- Front of a sealed, panning camera head; holds the window. 150 a year.
- Datum: pan axis, x forward.
- Head body: joint face at x = 18, outline a 53 mm circle cut to 42 wide with rounded corners; M2 threads at (±9, ±21); face O-ring of 36.5 mean diameter in the body.
- Window: 32 x 3, front face at 28.7, sealed by an O-ring of 1.5 cord; clear view 26 in diameter.
- Behind it: a threaded ring, M33 x 0.75, 4 long. Camera and LED parts reach forward to x = 25 within a 12 mm circle.
- Fork: 43 between its cheeks; its base is 39.5 behind the axis. The head pans 135 degrees each way, and just beyond that this piece's flank meets a 4 mm stop pin.
- Air at 1 bar over inside, sewage outside. A 0.1 kg laser clips on.

Air pushes outward, so the window goes in from behind and bears on a lip; the pressure then helps the seal. The threaded ring clamps it, and its M33 x 0.75 thread runs 8.7 deep from the joint face.

The lip needs depth for a closed O-ring groove of 1.15. The main front face, at x = 30, would leave only 0.15 in front of that groove. A round nose, 36 in diameter and 1.5 proud, brings the lip to 2.8 and leaves 1.65.

The fork's base limits the corners. A sharp edge at 30 forward and 26.5 up would swing at 40.0 and strike it at full pan. The 1.5 chamfer brings the worst point to 39.1.

Pressure on the joint is about 105 N, or 26 N for each of four M2 screws, whose heads are sunk 4 deep.

It is milled from 6061 plate and threaded on the lathe.

CAD program (CadQuery, mm):

```python
"""Head bezel. The origin is on the pan axis, but here x points backward: the joint face is at x = -18, the main front face at x = -30."""

import cadquery as cq

GROOVE_W = 2
GROOVE_DEEP = 1.15
HEAD_D = 53
HEAD_W = 42
HEAD_FRONT = -30
HEAD_SEAM = -18
HEAD_SCREWS = [(y, z) for y in (-9, 9) for z in (-21, 21)]
WINDOW_D = 32
RING_D = 36
RING_H = 1.5
WINDOW_LIP = 2.8
WINDOW_OPEN = 26
SPACER_D = 33
SPACER_THREAD = 8.7
PITCH = {1.6: 0.35, 2: 0.4, 2.5: 0.45, 3: 0.5, 4: 0.7, 5: 0.8, 6: 1, 8: 1, 12: 1, 33: 0.75}  # M8, M12 and M33 are fine threads
CLEAR = {1.6: 1.8, 2: 2.4, 2.5: 2.9, 3: 3.4, 4: 4.5, 5: 5.5, 6: 6.6}


def front(x):
    return cq.Workplane("YZ", origin=(x, 0, 0))


WINDOW_X, SPACER_CORE = HEAD_FRONT - RING_H + WINDOW_LIP, SPACER_D - PITCH[SPACER_D]

nose = HEAD_FRONT - RING_H
bezel = (
    front(HEAD_FRONT)
    .circle(HEAD_D / 2)
    .extrude(HEAD_SEAM - HEAD_FRONT)
    .intersect(front(HEAD_FRONT).rect(HEAD_W, HEAD_D + 2).extrude(HEAD_SEAM - HEAD_FRONT))
    .edges("|X")
    .fillet(10)
    .faces("<X")
    .edges()
    .chamfer(1.5)
)
bezel = bezel.union(front(nose).circle(RING_D / 2).extrude(RING_H))

# M33 x 0.75; the window goes in from behind
bezel = (
    bezel.copyWorkplane(front(HEAD_SEAM))
    .circle(SPACER_D / 2)
    .cutBlind(-SPACER_THREAD)
    .copyWorkplane(front(HEAD_SEAM))
    .circle(SPACER_CORE / 2)
    .cutBlind(WINDOW_X - HEAD_SEAM)
    .copyWorkplane(front(HEAD_SEAM))
    .circle(WINDOW_OPEN / 2)
    .cutBlind(nose - HEAD_SEAM)
)

# A face groove for an O-ring
groove_d = WINDOW_D - GROOVE_W
bezel = (
    bezel.copyWorkplane(front(WINDOW_X))
    .circle((groove_d + GROOVE_W) / 2)
    .circle((groove_d - GROOVE_W) / 2)
    .cutBlind(-GROOVE_DEEP)
)

bezel = bezel.faces("<X").edges(cq.selectors.RadiusNthSelector(0)).chamfer(1)

bezel = (
    bezel.copyWorkplane(cq.Workplane("ZY", origin=(HEAD_FRONT, 0, 0)))
    .pushPoints([(z, y) for y, z in HEAD_SCREWS])
    .cboreHole(CLEAR[2], 4.2, 4)
)

result = bezel
```
